This is the fixed outer body of a heavy robot-joint reducer. Heights run from the reducer's motor-side face, angles from +x.

- Seats two bearing outer rings, 250 × 24 mm, at heights 8 to 32 and 72 to 96. Both thrust toward each other.
- Between them, from 32 to 72, backs 40 loose pins of nominal 10 mm on a 229 mm circle, every 9° from 0°. Half of each pin stands inward. Pins come in 0.002 mm grades; groove position matters to 0.03 mm.
- Takes a 278 × 16 mm lip seal from height 99.
- Mates with a frame: 284 mm H7 bores on both sides of the flange, frame face at 20. Sixteen M12 bolts every 22.5° on a 304 mm circle, 12 mm dowels at 123.75° and 303.75°, M12 jacking screws at 78.75° and every 90° on.
- A 5.7 mm O-ring seals the lower bore.
- Torque 7,840 N m; 35 kN across the upper bearing and 21 kN the other way across the lower, plus 20 kN of thrust.
- 3,000 a year.

The body must hold pins and bearings true to each other, so both are cut in one piece of ductile iron, sand cast, then turned and drilled from both ends.

The pin grooves are bored and reamed as whole 10 mm holes, because a half-open hole would push the reamer aside. They are opened when the bore is taken out to 229 mm. The bearing seats are ground last, centred by gauge pins in the grooves, so they run true to the pin circle. What error remains is taken up by choosing a pin grade for each groove.

The steps at 32 and 72 take the bearings' thrust. The flange is 325 mm across and 25 thick. The O-ring groove is 274.6 mm across, which leaves 4.7 mm for the 5.7 mm cord, a squeeze of 18%. Above height 65 the barrel drops to 283.5 mm. A ramp of 1.5 mm at 20° leads the seal in; the wall round it is only 2.75 mm. Two further bolt holes lie at 56.25° and 236.25°.

CAD program (build123d, mm):

```python
"""Pin housing."""

from math import cos, radians, sin, tan
from build123d import *

EDGE, FINE_EDGE = 0.5, 0.3
LEAD_IN = 1
PINS = 40
PIN_CIRCLE_D = 229
PIN_D = 10
RING_Z0, RING_Z1 = 32, 72
MAIN_OD = 250
MAIN_PRESS = 0.02  # a light press fit for the bearings' outer rings
MAIN_SEAT_D = MAIN_OD - MAIN_PRESS
SEAL_OD = 278
SEAL_Z = 99
BORE_RAMP, BORE_RAMP_ANGLE = 1.5, 20  # leads the skin into the housing, ISO 6194
FLANGE_D, FLANGE_Z0, FLANGE_Z1 = 325, 20, 45
FLANGE_T = FLANGE_Z1 - FLANGE_Z0
PILOT_D = 284  # h7, on both sides of the flange
PILOT_Z1 = 65
BARREL_D = 283.5
HOUSING_Z0 = 7
HOUSING_Z1 = 117
BOLT_CIRCLE_D, BOLTS, BOLT_HOLE_D = 304, 16, 13.5  # ISO 273 clearance for M12
JACK_THREAD, JACK_ANGLES = 12, (78.75, 168.75, 258.75, 348.75)
SPARE_ANGLES = (56.25, 236.25)
HOST_PIN_D, HOST_PIN_ANGLES = 12, (123.75, 303.75)
ORING_GROOVE_D, ORING_GROOVE_Z, ORING_GROOVE_W = 274.6, 10, 7.5


def polar(r, angle):
    return r * cos(radians(angle)), r * sin(radians(angle))


PIN_AT = [polar(PIN_CIRCLE_D / 2, k * 360 / PINS) for k in range(PINS)]
BOLT_AT = [polar(BOLT_CIRCLE_D / 2, a) for a in sorted([*(k * 360 / BOLTS for k in range(BOLTS)), *SPARE_ANGLES])]
JACK_AT = [polar(BOLT_CIRCLE_D / 2, a) for a in JACK_ANGLES]
HOST_PIN_AT = [polar(BOLT_CIRCLE_D / 2, a) for a in HOST_PIN_ANGLES]


def from_above(places, z):
    return [Plane((x, y, z)) for x, y in places]


def from_below(places, z):
    return [Plane((x, y, z), z_dir=(0, 0, -1)) for x, y in places]


def section(corners):
    """Half the section of a round piece, from corners (diameter, height) or (diameter, height, chamfer)."""
    points = []
    for before, (d, z, *cut), after in zip(corners[-1:] + corners, corners, corners[1:] + corners[:1]):
        here = Vector(d / 2, z)
        points += [here + (Vector(p[0] / 2, p[1]) - here).normalized() * cut[0] for p in (before, after)] if cut else [here]
    with BuildSketch(Plane.XZ) as half:
        with BuildLine():
            Polyline(*points, close=True)
        make_face()
    return half.sketch


def ramp(length, angle):
    """What a lead-in of that length and angle changes a diameter by."""
    return 2 * length * tan(radians(angle))


with BuildPart() as housing:
    revolve(section([
        (MAIN_SEAT_D, HOUSING_Z0, LEAD_IN), (PILOT_D, HOUSING_Z0, LEAD_IN),
        (PILOT_D, ORING_GROOVE_Z), (ORING_GROOVE_D, ORING_GROOVE_Z),
        (ORING_GROOVE_D, ORING_GROOVE_Z + ORING_GROOVE_W), (PILOT_D, ORING_GROOVE_Z + ORING_GROOVE_W),
        (PILOT_D, FLANGE_Z0), (FLANGE_D, FLANGE_Z0, EDGE), (FLANGE_D, FLANGE_Z1, EDGE), (PILOT_D, FLANGE_Z1),
        (PILOT_D, PILOT_Z1), (BARREL_D, PILOT_Z1), (BARREL_D, HOUSING_Z1, FINE_EDGE),
        (SEAL_OD + ramp(BORE_RAMP, BORE_RAMP_ANGLE), HOUSING_Z1), (SEAL_OD, HOUSING_Z1 - BORE_RAMP), (SEAL_OD, SEAL_Z), (MAIN_SEAT_D, SEAL_Z, LEAD_IN),
        (MAIN_SEAT_D, RING_Z1), (PIN_CIRCLE_D, RING_Z1), (PIN_CIRCLE_D, RING_Z0), (MAIN_SEAT_D, RING_Z0),
    ]), Axis.Z)
    with Locations(*from_below(PIN_AT, RING_Z0)):
        CounterSinkHole(PIN_D / 2, PIN_D / 2 + FINE_EDGE, RING_Z1 - RING_Z0, 90)
    with Locations(*from_above(BOLT_AT, FLANGE_Z1)):
        CounterSinkHole(BOLT_HOLE_D / 2, BOLT_HOLE_D / 2 + EDGE, FLANGE_T, 90)
    with Locations(*from_above(JACK_AT, FLANGE_Z1)):
        Hole(JACK_THREAD / 2, FLANGE_T)
    with Locations(*from_below(HOST_PIN_AT, FLANGE_Z0)):
        CounterSinkHole(HOST_PIN_D / 2, HOST_PIN_D / 2 + EDGE, FLANGE_T, 90)

result = housing.part
```
